A switch box is pulled tight onto its busway by an M6 screw, and this part takes the thrust of the screw's head. It stands on the outside of the box's end wall, 1.5 mm steel, to which it must be fixed for good.

Take the wall's outer face as datum. The screw runs parallel to it, 14 mm out, with a 12 mm washer under its head. Its far end is held in an arm that pivots 49 mm behind this part. Before tightening, the arm swings 4.5°, which moves the screw 3.8 mm across the part, in a plane parallel to the wall. Tightening to 0.7 N·m gives about 600 N, directed towards the back of the box. Indoor use; 3,000 a year.

A thrust of 600 N, 14 mm off a thin wall, is mainly a bending problem. I make an L from 3 mm plate, 17 mm wide, laser cut and bent once. One leg lies along the wall for welding; the other stands 21 mm out and takes the screw.

In the bend the lever is 12.5 mm, and the section modulus is 17 × 3² / 6 = 25.5 mm³. That gives 600 × 12.5 / 25.5 = 294 MPa. S355 carries it; a 235 MPa steel would yield. The margin is small, so the tightening torque must be kept.

The screw's hole is a slot, 6.6 mm wide with 4 mm between its end centres, to pass the 3.8 mm of swing. The 12 mm washer still bridges it. The wall leg points backwards, in the direction of the thrust.

The part in build123d (millimetres):

```python
"""Clamp ear. The draw screw's head bears on it."""

from build123d import *

PLATE = 3  # levers and brackets, bent at one thickness
DRAW_X = -14


def turned(point, angle):
    return Vector(point).rotate(Axis.Z, angle)


def slot(start, end, width, mode=Mode.SUBTRACT):
    SlotCenterPoint((Vector(start) + Vector(end)) / 2, end, width, mode=mode)


def strip(plane, points, thickness, width, radius):
    """Sheet bent along a centre line; radius: the inner one of all bends, or of each."""
    radii = radius if isinstance(radius, list) else [radius] * (len(points) - 2)
    corners = [Vector(point) for point in points]
    normals = [turned((b - a).normalized(), 90) for a, b in zip(corners, corners[1:])]
    pairs = list(zip(normals[:1] + normals, normals + normals[-1:]))
    mitres = [(a + b) * (thickness / 2 / (1 + a.dot(b))) for a, b in pairs]
    with BuildPart() as part:
        with BuildSketch(plane) as section:
            Polygon(*[c - m for c, m in zip(corners, mitres)], *[c + m for c, m in zip(corners, mitres)][::-1], align=None)
            for corner, mitre, (a, b), inner in zip(corners[1:], mitres[1:], pairs[1:], radii):
                inward = mitre if a.cross(b).Z > 0 else -mitre
                fillet(section.vertices().sort_by_distance(corner + inward)[0], inner)
                fillet(section.vertices().sort_by_distance(corner - inward)[0], inner + thickness)
        extrude(amount=width)
    return part.part


with BuildPart() as part:
    add(strip(Plane.XY.offset(-7), [(-PLATE / 2, 22), (-PLATE / 2, 0), (DRAW_X - 7, 0)], PLATE, 17, PLATE))
    with BuildSketch(Plane.XZ):
        slot((DRAW_X, 0), (DRAW_X, 4), 6.6, Mode.ADD)
    extrude(amount=PLATE, both=True, mode=Mode.SUBTRACT)

result = part.part
```
